- It passes the force of an adjusting rod into an open plastic thigh socket with 3 mm walls, without letting the rod twist it.
- Datum: the socket's long axis, 25 mm above its lower rim; x is outward, y backward.
- Three 6 mm spigots stand out of the wall, each with an M4 screw: at (-35.8, -32.5) and (-35.8, 32.5), facing 50 degrees from straight front and straight rear, and at (-12, 40.8), facing the rear.
- The rod's bearing is held by an M4 screw at (-7, -50), on a flat face that looks forward. A spacer supports that place from the wall, which is at y = -40.8.
- Load: 465 N, push or pull, across the screw at y = -54.
- Only the outside of the wall is free; the thigh is inside.
- Sweat and rain; 200 a year.

The force acts well in front of the wall, so it bends the band most at the nearest spigot. From the band's middle there to the rod is 19.8 mm: 465 N gives 9.2 N m. With the 6 mm hole, 12 mm of an 18 mm strip is left. At 5 mm thick that makes 184 MPa in 6061-T6. At 4 mm it would be about 290 MPa, and the band would yield.

Two screws on the inner side would leave the band free to twist the shell. It therefore runs on round the socket to the third spigot on the rear wall, and ends 7 mm past it.

The band is laser-cut flat and bent on the brake with generous radii, 16 mm round the socket and 20 mm at the ear, because T6 sheet cracks in tight bends. Both ends narrow to 15 mm and are rounded. The three spigot holes are reamed, the ear is tapped M4, and the whole is anodised against sweat.

CAD program (CadQuery, mm):

```python
"""Socket band. Its origin is on the socket's long axis at the lower rim, 25 mm below the brief's datum; z runs up."""

import math
import cadquery as cq

HEAD_TOP = 574
PLATE_T = 5
JOGGLE = 6
THRUST_T = 1  # bush flanges and washers
SEAT_PLATE_T = 3
BRIM_REST_T = 4
ABDUCTION = 38
SOCKET_Z = 527
SOCKET_HALF = 39
SOCKET_TAPER = 4
INNER_START, INNER_LEAN = -11, -0.24  # where the flat walls end at the rim, with its mm per mm
INNER_BULGE, INNER_FULLNESS = 27, 2.4  # how far the inner side stands out
BRIM_Z, BRIM_R = HEAD_TOP + SEAT_PLATE_T + BRIM_REST_T, 45  # the inner wall rolls out to a level brim beside the seat
ARM_T = 3
ARM_IN = 47
PLATE_IN = ARM_IN + ARM_T + THRUST_T
BAND_W, BAND_Z, BAND_SCREWS, BAND_R, EAR_W, EAR_R = 18, 25, (-130, -50), 16, 15, 20
BAND_T, BAND_REAR_X, BAND_TAIL = 5, -12, 7  # it runs on to a third screw on the rear wall, which keeps the adjusting rod from twisting it
SPIGOT = 6  # the wall bush's spigot fits a reamed hole of the band
OUTER_PIN_X = -7
EAR_OUT = PLATE_IN + PLATE_T - JOGGLE
X, Y, Z = cq.Vector(1, 0, 0), cq.Vector(0, 1, 0), cq.Vector(0, 0, 1)


def sin(degrees):
    return math.sin(math.radians(degrees))


def cos(degrees):
    return math.cos(math.radians(degrees))


def tan(degrees):
    return math.tan(math.radians(degrees))


def polar(radius, degrees):
    return cq.Vector(radius * cos(degrees), radius * sin(degrees), 0)


def slid(face, along=0.0, out=0.0):
    return cq.Plane(face.toWorldCoords((along, 0.0, out)), face.xDir, face.zDir)


def crossing(a, b):
    return a.origin + a.xDir * ((b.origin - a.origin).dot(b.zDir) / a.xDir.dot(b.zDir))


def socket_half(z):
    return SOCKET_HALF + z * tan(SOCKET_TAPER)


def brim_reach(z):
    """How far inward the middle of the inner wall lies: it runs straight up, round an arc, and on along the level brim."""
    wall, level = math.degrees(math.atan(-INNER_LEAN)), 90 - ABDUCTION
    foot, height = INNER_BULGE - INNER_START + BRIM_R / cos(wall), BRIM_Z - BRIM_R - SOCKET_Z
    centre = (height + foot * sin(ABDUCTION)) / (cos(ABDUCTION) - tan(wall) * sin(ABDUCTION))
    turn = math.degrees(math.asin(min(max((z - centre) / BRIM_R, sin(wall)), sin(level))))
    return foot + centre * tan(wall) - BRIM_R / cos(turn) + (z - centre) * tan(turn)


def socket_rim(turn, z):
    """A point of the rounded inner side, from the front wall (turn -90) to the rear wall (90)."""
    power = 2 / INNER_FULLNESS
    across, deep = -abs(cos(turn)) ** power, math.copysign(abs(sin(turn)) ** power, turn)
    x = INNER_START + INNER_LEAN * z
    return cq.Vector(x + (brim_reach(z) + x) * across, socket_half(z) * deep, z)


def rear_wall(x, z, lift=0.0):
    normal = cq.Vector(0, cos(SOCKET_TAPER), -sin(SOCKET_TAPER))
    return slid(cq.Plane(cq.Vector(x, socket_half(z), z), X * -1, normal), out=lift)


def socket_wall(angle, z, lift=0.0):
    """The face that touches the socket's inner side where it looks angle degrees from the front."""
    ratio = SOCKET_HALF * abs(cos(angle)) / (INNER_BULGE * abs(sin(angle)))
    turn = math.copysign(math.degrees(math.atan(ratio ** (1 / (2 - 2 / INNER_FULLNESS)))), -cos(angle))
    at, above = (socket_rim(turn, height) for height in (z, z + 1))
    return slid(cq.Plane(at, polar(1, angle), polar(1, angle).cross(above - at)), out=lift)


def edge(at, line, side, width):
    """The two ends of a line across a strap of that width."""
    half = line * (width / 2 / line.dot(side))
    return at - half, at + half


def flat(face, first, last):
    """A flat part of the band, between two lines across it."""
    corners = [face.toLocalCoords(p) for p in (first[0], last[0], last[1], first[1])]
    return (
        cq.Workplane(slid(face, out=-BAND_T / 2))
        .polyline([(p.x, p.y) for p in corners])
        .close()
        .extrude(BAND_T)
    )


def rounded(part, face, end, radius):
    """The part with the two corners of its end rounded."""
    middle = (end[0] + end[1]) * 0.5
    return (
        part.edges(cq.selectors.ParallelDirSelector(face.zDir))
        .sort(lambda e: (e.Center() - middle).Length)[:2]
        .fillet(radius)
    )


def bend(face, start, line, angle, radius, first, last):
    """A bend that leaves the face at start and turns about the line, between two lines across the band."""
    spans = [[(p - start).dot(line) for p in ends] for ends in (first, last)]
    place = cq.Location(cq.Plane(start, line.cross(face.zDir), face.zDir))
    axis = Z * math.copysign(radius + BAND_T / 2, angle)
    steps, sections = max(3, math.ceil(abs(angle) / 8)), []
    for i in range(steps + 1):
        share = i / steps
        low, high = (a + (b - a) * share for a, b in zip(*spans))
        section = cq.Wire.makePolygon(
            [
                cq.Vector(0, low, -BAND_T / 2),
                cq.Vector(0, high, -BAND_T / 2),
                cq.Vector(0, high, BAND_T / 2),
                cq.Vector(0, low, BAND_T / 2),
            ],
            close=True,
        )
        sections.append(section.moved(place * cq.Location(axis, Y, -angle * share) * cq.Location(axis * -1)))
    return cq.Solid.makeLoft(sections)


# the middle of the sheet lies on these faces, from the rear wall round to the ear
ear = cq.Plane(cq.Vector(OUTER_PIN_X, BAND_T / 2 - EAR_OUT, BAND_Z), X, Y * -1)
faces = [
    slid(rear_wall(BAND_REAR_X, BAND_Z, BAND_T / 2), -BAND_TAIL),
    socket_wall(BAND_SCREWS[0], BAND_Z, BAND_T / 2),
    socket_wall(-90, BAND_Z, BAND_T / 2 + 0.5),
    socket_wall(BAND_SCREWS[1], BAND_Z, BAND_T / 2),
    slid(ear, EAR_W / 2),
]
widths = [EAR_W, BAND_W, BAND_W, BAND_W, EAR_W]
radii = [*[BAND_R] * 3, EAR_R]

corners = [
    faces[0].origin,
    *((crossing(a, b) + crossing(b, a)) * 0.5 for a, b in zip(faces, faces[1:])),
    faces[-1].origin,
]
ways = [(b - a).normalized() for a, b in zip(corners, corners[1:])]
sides = [face.zDir.cross(way) for face, way in zip(faces, ways)]

edges, bends = [edge(corners[0], sides[0], sides[0], widths[0])], []
for i, (a, b) in enumerate(zip(faces, faces[1:])):
    line = a.zDir.cross(b.zDir).normalized()
    line = line * math.copysign(1, line.dot(sides[i]))
    angle = math.degrees(math.atan2(-a.zDir.cross(b.zDir).dot(line), a.zDir.dot(b.zDir)))
    setback = (radii[i] + BAND_T / 2) * tan(abs(angle) / 2)
    start = corners[i + 1] - ways[i] * (setback / line.dot(sides[i]))
    finish = corners[i + 1] + ways[i + 1] * (setback / line.dot(sides[i + 1]))
    edges += [edge(start, line, sides[i], widths[i]), edge(finish, line, sides[i + 1], widths[i + 1])]
    bends.append(bend(a, start, line, angle, radii[i], *edges[-2:]))
edges.append(edge(corners[-1], sides[-1], sides[-1], widths[-1]))

flats = [flat(face, *edges[2 * i : 2 * i + 2]) for i, face in enumerate(faces)]
flats[0] = rounded(flats[0], faces[0], edges[0], EAR_W / 2 - 1)
flats[-1] = rounded(flats[-1], faces[-1], edges[-1], EAR_W / 2 - 1)

# three wall screws and the pin of the ear
for i, x, diameter in ((0, BAND_TAIL, SPIGOT), (1, 0, SPIGOT), (3, 0, SPIGOT), (4, -EAR_W / 2, 4)):
    hole = cq.Workplane(slid(faces[i], out=-BAND_T / 2)).pushPoints([(x, 0)]).circle(diameter / 2).extrude(BAND_T)
    flats[i] = flats[i].cut(hole)

solids = [*(part.val() for part in flats), *bends]
band = cq.Workplane(obj=solids[0].fuse(*solids[1:], glue=True, tol=1e-4))

result = band
```
